On the outside of a welding robot's upper arm a 16 mm cable harness lies in an open channel 66 mm wide. Spatter falls on it and workpieces knock against it. This part shields the middle of the channel.

Datum: the lower of two M6 threads in a milled land on the arm's side, 59 mm from the channel's centre line.
- The second thread is 110 mm higher.
- The land is 250 mm long, from 63 mm below the datum, and ends 12 mm inward of the threads.
- Two plastic saddles hold the harness. They are 36 mm wide and 20 mm high, on the centre line, 50 mm below and 120 mm above the datum. They stand 43.5 mm further out than the threads.
- The cover must come off without disturbing the harness.
- 300 a year.

The threads are on the arm's side and the harness is on its face, so the shield is an L: one sheet, one bend. It is laser-cut from 3 mm DC01, bent to a 3 mm inner radius, tumbled and powder-coated.

The face is 124 mm wide and 238 mm high, which covers the 66 mm channel with about 29 mm to spare each side. The flange is 57 mm deep. It reaches 10 mm past the screws and stops 2 mm short of the land's end, so it always lies flat.

Held along one edge only, the face could be pushed in by a workpiece. Its inside therefore passes just 0.5 mm over the saddles, and a knock is soon carried by them and not by the cable. Two M6 screws from the side free the plate and leave the harness clamped.

The part in CadQuery (millimetres):

```python
"""Guard plate, drawn in the upper arm's frame: x = 0 on the channel's centre line, -y out of the channel, z up. The datum, the lower M6 thread, lies at (-59, -150, 215)."""

import math
import cadquery as cq

CLEAR = {6: 6.6}

PLATE_Y, PLATE_T, PLATE_W, PLATE_Z, PLATE_CORNER = -197, 3, 124, (158, 396), 14
FLANGE_X, FLANGE_Y, FLANGE_CORNER, BEND_R = PLATE_T - PLATE_W / 2, -140, 5, PLATE_T  # the plate's flange
FLANGE_INSET = PLATE_CORNER - math.sqrt(PLATE_CORNER ** 2 - (PLATE_CORNER - BEND_R - PLATE_T) ** 2)
FLANGE_Z = (PLATE_Z[0] + FLANGE_INSET, PLATE_Z[1] - FLANGE_INSET)
PLATE_POINTS = [(-150, 215), (-150, 325)]

left, reach = FLANGE_X - PLATE_T, BEND_R + PLATE_T
height = PLATE_Z[1] - PLATE_Z[0]

plate = (
    cq.Workplane("XZ", origin=(0, PLATE_Y, sum(PLATE_Z) / 2))
    .rect(PLATE_W, height)
    .extrude(-PLATE_T)
    .edges("|Y")
    .fillet(PLATE_CORNER)
    .cut(cq.Workplane(origin=(left, PLATE_Y, PLATE_Z[0])).box(reach, PLATE_T, height, centered=False))
)

flange = (
    cq.Workplane("XY", origin=(0, 0, FLANGE_Z[0]))
    .polyline([
        (left, PLATE_Y),
        (left + reach + 1, PLATE_Y),
        (left + reach + 1, PLATE_Y + PLATE_T),
        (FLANGE_X, PLATE_Y + PLATE_T),
        (FLANGE_X, FLANGE_Y),
        (left, FLANGE_Y),
    ])
    .close()
    .extrude(FLANGE_Z[1] - FLANGE_Z[0])
)
flange = flange.edges("|Z").edges(cq.selectors.NearestToPointSelector((left, PLATE_Y, sum(PLATE_Z) / 2))).fillet(reach)
flange = (
    flange.edges("|Z")
    .edges(cq.selectors.NearestToPointSelector((FLANGE_X, PLATE_Y + PLATE_T, sum(PLATE_Z) / 2)))
    .fillet(BEND_R)
)
flange = flange.edges("|X").edges(">Y").fillet(FLANGE_CORNER)

holes = (
    cq.Workplane("YZ", origin=(left, 0, 0))
    .pushPoints(PLATE_POINTS)
    .circle(CLEAR[6] / 2)
    .extrude(PLATE_T)
)

result = plate.union(flange).cut(holes)
```
